Drives a ball screw from a motor beside it, by toothed belt at equal speed.

- Belt: HTD, 5 mm pitch, 15 mm wide.
- The motor's pulley has 20 teeth and side flanges 17 mm apart that guide the belt. The axes are 67.5 mm apart.
- Screw's end: 10 mm in diameter, 19 mm long up to a shoulder. A seat for a 3 x 3 x 12 mm parallel key, 1.8 mm deep, lies at mid-length.
- Torque 1.3 N m steady and 3.8 N m peak, both ways, at 3,000 rpm.
- The surrounding channel is 37 mm wide.
- It must not creep along the shaft, and must come off with hand tools.
- 600 a year, by a shop that doesn't cut teeth.

Equal speed means 20 teeth here too. Toothed aluminium bar is sold with this profile, so the part is a sawn length, bored and keyed, and no tooth is cut.

It is 19 mm long, the full length of the shaft's end, and stops at the shoulder. That leaves 2 mm beside the belt on each side. It has no flanges, since the other pulley already guides the belt, and the belt can slide straight off.

The key settles the material. At peak it carries 3.8 / 0.005 = 760 N on a flank 9 mm long and 1.2 mm high, or 70 MPa, which 6061 bears. An M3 grub screw over the keyway presses on the key and stops creep. Between keyway and tooth root there are 6.7 mm for its thread.

CAD program (build123d, mm):

```python
"""Screw pulley."""

from math import atan, degrees, pi, sqrt
from types import SimpleNamespace as Sizes
from build123d import *

MOTOR_100 = Sizes(
    watts=100, grams=(330, 120), screw_long=12, frame=48, corner=2, flange=5, length=68, cap=56, flat=30, core=47, bolt_circle=57,
    pilot=30, pilot_high=2.5, shaft=8, shaft_long=25, key=None,  # pilot and shaft of the standard 100 W servo face
    nozzle=10, nozzle_long=6.5, cable=4.5,
    power=Sizes(wide=20, long=13, high=10, corner=2, x=0, z=-42, ear_at=0, ear_long=7, nozzle_at=5.5, screw=12),
    encoder=Sizes(wide=16, long=7, high=12, corner=1, x=-8, ear_at=0, ear_long=7, nozzle_at=5.5, screw=12))
MOTOR_400 = Sizes(
    watts=400, grams=(850, 300), screw_long=20, frame=60, corner=3, flange=7, length=96, cap=78, flat=38, core=62, bolt_circle=70,
    pilot=50, pilot_high=3, shaft=14, shaft_long=30, key=(5, 14, 3),  # 60 frame servo face, DIN 6885 key
    nozzle=12, nozzle_long=5, cable=6,
    power=Sizes(wide=26, long=20, high=13, corner=3, x=0, z=-60, ear_at=4, ear_long=12, nozzle_at=10, screw=12),
    encoder=Sizes(wide=22, long=11, high=17, corner=1, x=-10, ear_at=0, ear_long=7, nozzle_at=11.5, screw=16))
SMALL_BUMPER, MIDDLE_BUMPER, LARGE_BUMPER = (21, 14), (26, 21), (33, 26)  # seat and bore
INLINE = Sizes(
    name="Inline", motor=MOTOR_100, stroke=200, thrust=420, side_load=10,
    width=44, corner=3.5, length=310, slot_at=7.5, groove_at=15,
    bolt_square=32.5,
    front=15, boss=32, boss_high=8, rear=33, rod=20, stand_out=20, key_angle=180, key_screws=2,
    tip_thread=10, tip_deep=20,  # female M10x1.25, the rod thread size of ISO 15552 size 32
    bore=32, rod_bore=14, rod_thread=18, tip_stub=16,
    screw=12, lead=4, nut=22, journal=8, drive_end=6, drive_long=8.5,
    bearing=(8, 22, 7), bearing_name="708A", bearing_front=-0.5, shoulder=18.5, collar=5, collars=1,
    locknut=(16, 14, 6.5), thread_out=0.5, gland_thread=26, seal=18, bush=(23, 20), wiper=26,
    magnet_seat=25, stop=(13, 11), rear_bumper=SMALL_BUMPER, front_bumper=MIDDLE_BUMPER)
FOLDED = Sizes(
    name="Folded", motor=MOTOR_400, stroke=300, thrust=1200, side_load=20,
    width=52, corner=4, length=410, slot_at=8.5, groove_at=17.5,
    bolt_square=38,
    front=18, boss=40, boss_high=10, rear=35, rod=25, stand_out=25, key_angle=270, key_screws=3,
    tip_thread=12, tip_deep=22,  # female M12x1.25, the rod thread size of ISO 15552 size 40
    bore=40, rod_bore=18, rod_thread=22, tip_stub=20,
    screw=16, lead=5, nut=28, journal=12, drive_end=10, drive_long=19,
    bearing=(12, 32, 10), bearing_name="7201B", bearing_front=-10, shoulder=27, collar=7, collars=2,
    locknut=(22, 19, 8), thread_out=1, gland_thread=36, seal=24, bush=(28, 25), wiper=32,
    magnet_seat=32, stop=(17, 14), rear_bumper=MIDDLE_BUMPER, front_bumper=LARGE_BUMPER)
INLINE_AT, INLINE_YAW = (110, -128), 3.5
EDGE = 0.3
RUN_PLAY = 0.2
GRUB = 3
LOCKNUT_NOSE = 1
SPIGOT = 8
MOUTH_STEP = 1
KEY_HIGH = 5
KEY_SUNK = 2
KEY_SCREW_IN = 12
GREASE_AT = 20
BUMPER, BUMPER_SUNK, SPARE = 4, 2, 5
RECESS_DEEP = 2
PISTON = 80
BAND_THICK = 1.5
ROD_PILOT = 14
ROD_THREAD_LONG = 24
TIP_HEAD = 1.5
RING_IN = 30
RING_LONG = 10
NECK_LONG = 20
MOUNT_FLANGE = 10
CENTRES = 67.5
TEETH, BELT_PITCH, PITCH_RISE, TOOTH_GAP, GAP_DEEP = 20, 5, 0.57, 3.2, 2.16  # HTD 5M
PULLEY_LONG = 19
SCREW_KEY = (3, 12, 1.8)  # DIN 6885: width, length, depth in the shaft
PISTON_AT = SPIGOT + BUMPER - BUMPER_SUNK + SPARE
ROD_AT = PISTON_AT + PISTON - ROD_PILOT - ROD_THREAD_LONG
PITCH_R = TEETH * BELT_PITCH / (2 * pi)
PULLEY_R = PITCH_R - PITCH_RISE
GAP_R = PULLEY_R - GAP_DEEP + TOOTH_GAP / 2
HOUSING_LONG = RECESS_DEEP + NECK_LONG + MOUNT_FLANGE


def corners(wide, high=None, y=0):
    """Four places on a rectangle."""
    return [(i * wide / 2, y + j * (high or wide) / 2) for i, j in ((1, 1), (-1, 1), (-1, -1), (1, -1))]


for s in (INLINE, FOLDED):
    s.bolts = corners(s.bolt_square)
    s.motor.bolts = corners(s.motor.bolt_circle / sqrt(2))
    s.motor.encoder.z = s.motor.encoder.long / 2 - s.motor.length
    s.motor.plugs = {"power": s.motor.power, "encoder": s.motor.encoder}
    s.mouth = s.bore + MOUTH_STEP
    s.key_back = s.bore / 2 + KEY_SUNK
    s.key_face = s.key_back - KEY_HIGH
    s.key_holes = [KEY_SCREW_IN + k * (s.length - 2 * KEY_SCREW_IN) / (s.key_screws - 1) for k in range(s.key_screws)]
    s.nose = s.front + s.boss_high
    s.tip_at = s.length + s.nose + s.stand_out
    s.rod_long = s.tip_at - TIP_HEAD - ROD_AT
    s.band_root = s.bore - 2 * BAND_THICK
    s.port_at = PISTON_AT + GREASE_AT + s.stroke / 2
    s.bearing_back = s.bearing_front - 2 * s.bearing[2]
    s.locknut_at = s.bearing_back - (s.collars - 1) * s.collar - s.locknut[2]
    s.locknut_body = s.locknut[2] - LOCKNUT_NOSE
    s.drive_shoulder = s.locknut_at - s.thread_out
    s.screw_end = s.drive_shoulder - s.drive_long
    s.ring_at = s.length - RING_IN
    s.stop_at = s.ring_at + RING_LONG + RUN_PLAY
    s.grub_at = s.locknut_at + s.locknut_body / 2
HOUSING_AT = RECESS_DEEP - INLINE.rear - HOUSING_LONG


def boss(d, z0, z1, at=((0, 0),), mode=Mode.ADD):
    """A round step from z0 to z1, at each place."""
    with Locations(*[(x, y, (z0 + z1) / 2) for x, y in at]):
        Cylinder(d / 2, abs(z1 - z0), mode=mode)


def bore(d, z0, z1, at=((0, 0),)):
    boss(d, z0, z1, at, Mode.SUBTRACT)


def cross_hole(d, angle, z, r0, r1, aside=0):
    """A hole square to the axis, from radius r0 to r1."""
    with Locations(Rot(0, 0, angle) * Pos((r0 + r1) / 2, aside, z) * Rot(0, 90, 0)):
        Cylinder(d / 2, r1 - r0, mode=Mode.SUBTRACT)


def slab(x0, x1, y0, y1, z0, z1, mode=Mode.ADD):
    with Locations(((x0 + x1) / 2, (y0 + y1) / 2, (z0 + z1) / 2)):
        Box(abs(x1 - x0), abs(y1 - y0), abs(z1 - z0), mode=mode)


def rims(piece, *spots):
    """The round edges with these (diameter, z)."""
    circles = piece.edges().filter_by(GeomType.CIRCLE)
    return [e for e in circles if any(abs(2 * e.radius - d) < 1e-3 and abs(e.arc_center.Z - z) < 1e-3 and abs(e.normal().Z) > 0.99 for d, z in spots)]


def pulley_section():
    with BuildSketch() as section:
        Circle(PULLEY_R)
        with PolarLocations(GAP_R, TEETH):
            Circle(TOOTH_GAP / 2, mode=Mode.SUBTRACT)
            Rectangle(TOOTH_GAP, TOOTH_GAP, align=(Align.MIN, Align.CENTER), mode=Mode.SUBTRACT)
    return section.sketch


def hub_keyway(key, shaft):
    """How far a hub's keyway reaches from the axis."""
    return shaft / 2 - key[2] + key[0] + 0.3


def keyed_bore(pulley, key, shaft, face):
    bore(shaft, -PULLEY_LONG, PULLEY_LONG)
    chamfer(rims(pulley, (shaft, face), (shaft, -face)), EDGE)
    slab(0, hub_keyway(key, shaft), -key[0] / 2, key[0] / 2, -PULLEY_LONG, PULLEY_LONG, Mode.SUBTRACT)
    cross_hole(GRUB, 0, 0, 0, PULLEY_R)


INLINE_SPAN = INLINE.length + INLINE.front + INLINE.rear + NECK_LONG
INLINE_SLOPE = (MOTOR_100.frame - INLINE.width) / 2 / INLINE_SPAN
INLINE.frame = (Pos(*INLINE_AT, INLINE.width / 2 + INLINE_SLOPE * (INLINE.length + INLINE.front))
                * Rot(0, 0, INLINE_YAW) * Rot(0, degrees(atan(INLINE_SLOPE)), 0) * Plane.YZ.location)
FOLDED.frame = Pos(0, 0, FOLDED.width / 2) * Plane.YZ.location
INLINE.motor_at = INLINE.frame * Pos(0, 0, HOUSING_AT)
FOLDED.motor_at = FOLDED.frame * Pos(0, CENTRES, -FOLDED.rear) * Rot(0, 180, 0)

with BuildPart() as pulley:
    extrude(pulley_section(), amount=PULLEY_LONG / 2, both=True)
    keyed_bore(pulley, SCREW_KEY, FOLDED.drive_end, PULLEY_LONG / 2)

result = pulley.part
```
